Two of these bearings carry a hinged clear cover inside an electrical box, 40,000 a year. Each stands on a flat plastic post with two screw pilots, 2.5 mm wide, 10 mm deep and 11 mm apart. Measured from the midpoint between the pilots, the cover's axis runs parallel to the line through them, 6 mm to the side and 17.5 mm above the post. The cover's trunnion is 6 mm thick and stands out 4.5 mm from its end face. The cover turns by hand, now and then, and a push or pull near its corner puts up to 80 N on one bearing. The parts around it carry 1000 V DC.

The trunnions are in one piece with the cover, so the bearings have to slip on from the ends and be screwed down afterwards. That makes each a separate small bracket, the same for both ends because it is symmetrical about its upright.

- It is injection moulded in PC V0, which insulates.
- The foot is 4 mm thick and takes two 2.9 × 13 mm screws, which bite 9 mm into the pilots.
- The upright stands between the two screws. It is 4 mm thick at its foot and, with draft, 3.4 mm at the bore, which is less than the trunnion's 4.5 mm and leaves room for end play.
- The bore is 6.25 mm, for easy turning, and a slide cores it.
- The upright is 11 mm wide at its foot and leaves about 2 mm beside the bore. An 80 N pull gives 80 / (2 × 2 × 3.4) = 6 MPa there. It acts 6 mm beside the screws, so the foot is loaded more: 80 × 6 / 28 = 17 MPa across the screw holes. A sideways pull on the wide-open cover acts 15.5 mm above the middle of the foot's thickness and loads it most: 80 × 15.5 / 28 = 44 MPa, against a yield of some 60 MPa.

The model, in build123d:

```python
"""Pivot. A bearing of the cover (GUARD in the names below), between its two screws."""

from build123d import *

JOINT = 109  # from the wall to the face where base and door meet
DRAFT = 1
PLAY = 0.25
SIDES = (1, -1)
POST_X = 83
POST_Z = JOINT - 8
LEDGE_Z = JOINT - 5
HINGE_R = 4.5
GUARD_D = 19.5
GUARD_TOP = LEDGE_Z + GUARD_D
AXIS_X, AXIS_Z = -77, (GUARD_TOP + JOINT + HINGE_R) / 2  # wide open, the cover lies on the hinge of the box's door
PIVOT_PITCH = 11
PIVOT_W = 11
PIVOT_T = 4
PIVOT_R = 3.5
TRUNNION_D = 6
CUT = Mode.SUBTRACT
ORIGIN = [(0, 0)]


def block(w, h, z0, z1, r=0, at=ORIGIN, taper=DRAFT, mode=Mode.ADD):
    """A block with corners r that narrows from z0 to z1."""
    with BuildPart(mode=Mode.PRIVATE) as one:
        with BuildSketch(Plane.XY.offset(z0)):
            RectangleRounded(w, h, r) if r else Rectangle(w, h)
        extrude(amount=z1 - z0)
        if taper:
            draft(one.faces().sort_by(Axis.Z)[1:-1], Plane((0, 0, z0), z_dir=(0, 0, z1 - z0)), taper)
    with Locations(*at):
        add(one.part, mode=mode)


def boss(d, z0, z1, at=ORIGIN, taper=0, mode=Mode.ADD):
    with BuildSketch(Plane.XY.offset(z0), mode=Mode.PRIVATE) as circles:
        with Locations(*at):
            Circle(d / 2)
    extrude(circles.sketch, z1 - z0, taper=taper, mode=mode)


def bore(d, length, at, mode=CUT):
    """Cylinders along Y."""
    with Locations(*at):
        Cylinder(d / 2, length, rotation=(90, 0, 0), mode=mode)


x, z = AXIS_X + POST_X, AXIS_Z - POST_Z
foot_w = PIVOT_R + x + PIVOT_W / 2
with BuildPart() as pivot:
    block(foot_w, PIVOT_PITCH + 2 * PIVOT_R - 1, 0, PIVOT_T, PIVOT_R, [(foot_w / 2 - PIVOT_R, 0)])
    block(PIVOT_W, PIVOT_T, 0, z + PIVOT_W / 2, at=[(x, 0)])
    fillet(pivot.edges().filter_by(Axis.Y).group_by(Axis.Z)[-1], 4.5)
    bore(TRUNNION_D + PLAY, PIVOT_T, [(x, 0, z)])
    boss(3.2, 0, PIVOT_T, [(0, k * PIVOT_PITCH / 2) for k in SIDES], mode=CUT)

result = pivot.part
```
